This part keeps the moving leg of a cable ribbon from bowing outward as a robot's lift travels.
- Datum: the middle of the ribbon's clamp on the lift carriage, z up.
- Carriage edge behind it: 15 high (z = -7.5 to 7.5), with two M3 threads at x = ±16.75. The same screws hold the clamp, 41 wide.
- Ribbon: 26.7 wide, in a plane 3 mm in front of that edge. With the lift down it stands 184 mm tall before it bends over.
- Above: at the top of travel a fixed flange comes down to z = 116.5.
- Load: only the ribbon's own spring. 200 a year.

A flat plate between carriage edge and clamp does the job. The 3 mm between the edge and the ribbon's plane sets its thickness, and the clamp's own screws hold it through two 3.4 mm holes, so it needs no fixings of its own.

It is as wide as the clamp, 41 mm, which leaves about 7 mm on each side of the ribbon. It runs from the carriage's lower edge up to z = 109.5, 7 mm short of the flange at the top of travel. With the lift down, the last 75 mm of the leg stand free; the flange forbids a plate that tall.

Laser-cut 5052 sheet with 3 mm corner radii, tumbled so that no edge can cut a cable jacket, then anodised.

The model, in build123d:

```python
"""Loop guide, drawn lying flat: y is the brief's z, and z runs from the ribbon's face to the carriage edge.
The origin lies on the ribbon's face, under the middle of the cable clamp."""

from build123d import *

CLEARANCE = {2.5: 2.9, 3: 3.4, 4: 4.5, 5: 5.5, 6: 6.6}  # ISO 273, medium


def across_y(*points):
    return [(side * x, y) for x, y in points for side in (-1, 1)]


OVERTRAVEL = 3  # from each end of the stroke to its bumper
CLAMP_SIZE = (41, 12, 8)
CLAMP_SPAN = 33.5
LOOP_GUIDE_T = 3  # the plate behind the moving leg
CARRIAGE_H = 180 - OVERTRAVEL
CARRIAGE_Z = 120
DECK_Z = 180
DECK_T = 15

with BuildPart() as plate:
    with BuildSketch():
        with Locations((0, -DECK_T / 2)):
            RectangleRounded(CLAMP_SIZE[0], CARRIAGE_Z + CARRIAGE_H - DECK_Z, 3, align=(Align.CENTER, Align.MIN))
        with Locations(*across_y((CLAMP_SPAN / 2, 0))):
            Circle(CLEARANCE[3] / 2, mode=Mode.SUBTRACT)
    extrude(amount=LOOP_GUIDE_T)

result = plate.part
```
